- Lets a small handwheel on a vertical shaft turn the horizontal feed worm of a boring head.
- Datum: the point on the worm's shaft nearest the vertical shaft. The two axes cross at 90°, 29.7 mm apart.
- The mating gear has 14 teeth, normal module 1.5, 45° right-handed, and is 12 mm wide. Ratio 1:1.
- Worm shaft: 20 mm, with a shoulder 6 mm to one side of the datum and a ball bearing's inner ring 24 mm to the other.
- On the bearing's side, 19 mm from the datum, a hole through the shaft takes a 5 × 30 mm spring pin.
- All of it turns inside a 38 mm bore.
- Torque up to 4 N m by hand; oil mist.
- 40 a year.

Shafts that cross without meeting, at 1:1 and with little room, suit a pair of crossed helical gears. This one matches its mate: 14 teeth of module 1.5 at 45°, right-handed, 29.7 mm on the pitch circle. It is 32.7 mm over the tips and turns freely in the 38 mm bore.

Such teeth touch at a point and slide hard. At 4 N m they carry 4 / 0.0149 = 270 N round the pitch circle, which is 270 / (cos 45° × cos 20°) = 406 N square to the flanks. So the gear is 16MnCr5, hobbed and case-hardened, with a honed bore.

The tooth roots lie only 3 mm outside the 20 mm shaft, so a pin can't go through the teeth. It sits in a hub beside them. This is 25 mm in diameter, below the 25.9 mm root circle, for the hob to run out over.

A thicker hub has no room. One of 28 mm round the pin would start 8 mm from the teeth, but a 50 mm hob, swung to 45° and 1 mm deeper than that hub's surface, reaches √(25² − 24²) / cos 45° = 10 mm past its middle and would cut into it. The 2.5 mm wall of the 25 mm hub holds the pin easily: 4 / 0.0225 = 178 N a side, or 14 N/mm².

The whole gear is 30 mm long. It fills the space from shoulder to bearing and also serves as the spacer.

The part in FreeCAD (millimetres):

```python
"""Fine feed gear. The origin is the brief's datum; z runs along the worm's shaft, toward the bearing."""

import math

import FreeCAD as App
import Part
from FreeCAD import Vector

UP = Vector(0, 0, 1)
REAR = Vector(1, 0, 0)
SKEW_HELIX = 45
SKEW_BACKLASH = 0.25
FEED_CAP_X = -132
FINE_SKEW = (1.5, 14, 12)  # module, teeth, face
FEED_BEARING_X = FEED_CAP_X + 7
FINE_WHEEL_X = -87
FINE_HUB = (20, 25, FINE_WHEEL_X - FEED_BEARING_X - 14, 19, 5)  # on the worm's shaft: bore, diameter, end, and the pin's place and size


def polar(radius, degrees):
    return radius * math.cos(math.radians(degrees)), radius * math.sin(math.radians(degrees))


def flank(module, count, helix, backlash):
    """Radii and half angles of an involute tooth of 20 degrees, from root to tip."""
    slant = math.cos(math.radians(helix))
    pitch, pressure = module * count / 2 / slant, math.atan(math.tan(math.radians(20)) / slant)
    base, root, tip = pitch * math.cos(pressure), pitch - 1.25 * module, pitch + module

    def involute(angle):
        return math.tan(angle) - angle

    def half(r):
        return math.pi / 2 / count - backlash / 4 / pitch + involute(pressure) - involute(math.acos(min(base / r, 1)))

    return [(r, math.degrees(half(r))) for r in (root, base, (base + tip) / 2, tip)]


def toothed(count, side, point):
    """A closed wire of teeth; point(radius, tooth's angle, angle from the tooth's middle) gives each corner. One tooth is centred on +x."""
    edges = []
    for k in range(count):
        angle, after = 360 * k / count, 360 * (k + 1) / count
        rise = [point(r, angle, -half) for r, half in side]
        fall = [point(r, angle, half) for r, half in side[::-1]]
        edges += [
            Part.LineSegment(rise[0], rise[1]).toShape(),
            Part.Arc(*rise[1:]).toShape(),
            Part.Arc(rise[-1], point(side[-1][0], angle, 0), fall[0]).toShape(),
            Part.Arc(*fall[:3]).toShape(),
            Part.LineSegment(fall[2], fall[3]).toShape(),
            Part.LineSegment(fall[3], point(side[0][0], after, -side[0][1])).toShape(),
        ]
    return Part.Wire(edges)


def gear(module, count, start, end, helix, backlash):
    """A helical gear (+ is right-handed); half way along, one tooth is centred on +x."""
    length = end - start
    twist = math.degrees(length * 2 * math.sin(math.radians(helix)) / (module * count))
    profile = toothed(
        count,
        flank(module, count, helix, backlash),
        lambda r, angle, off: Vector(*polar(r, angle + off - twist / 2), start),
    )
    spine = Part.Wire([Part.makeLine(Vector(0, 0, start), Vector(0, 0, end))])
    guide = Part.makeHelix(360 / twist * length, length, 1)
    guide.translate(Vector(0, 0, start))
    sweep = Part.BRepOffsetAPI.MakePipeShell(spine)
    sweep.setAuxiliarySpine(guide, True, 0)
    sweep.add(profile)
    sweep.build()
    sweep.makeSolid()
    return sweep.shape()


def make_fine_feed_gear(bore_d, hub_d, hub_end, pin_z, pin_d):
    module, count, face = FINE_SKEW
    start, lead, reach = -face / 2, 0.5, 40
    wheel = gear(module, count, start, face / 2, SKEW_HELIX, SKEW_BACKLASH)
    hub = Part.makeCylinder(hub_d / 2, hub_end)  # below the root circle, so that the hob passes over it
    wheel = wheel.fuse(hub)

    r = bore_d / 2
    bore = Part.makeCylinder(r, hub_end - start, Vector(0, 0, start))
    lead_in = Part.makeCone(r + lead, r, lead, Vector(0, 0, start), UP)
    lead_out = Part.makeCone(r, r + lead, lead, Vector(0, 0, hub_end - lead), UP)
    cross_hole = Part.makeCylinder(pin_d / 2, 2 * reach, Vector(-reach, 0, pin_z), REAR)
    return wheel.cut(bore).cut(lead_in).cut(lead_out).cut(cross_hole)


result = make_fine_feed_gear(*FINE_HUB)
Part.show(result)
```
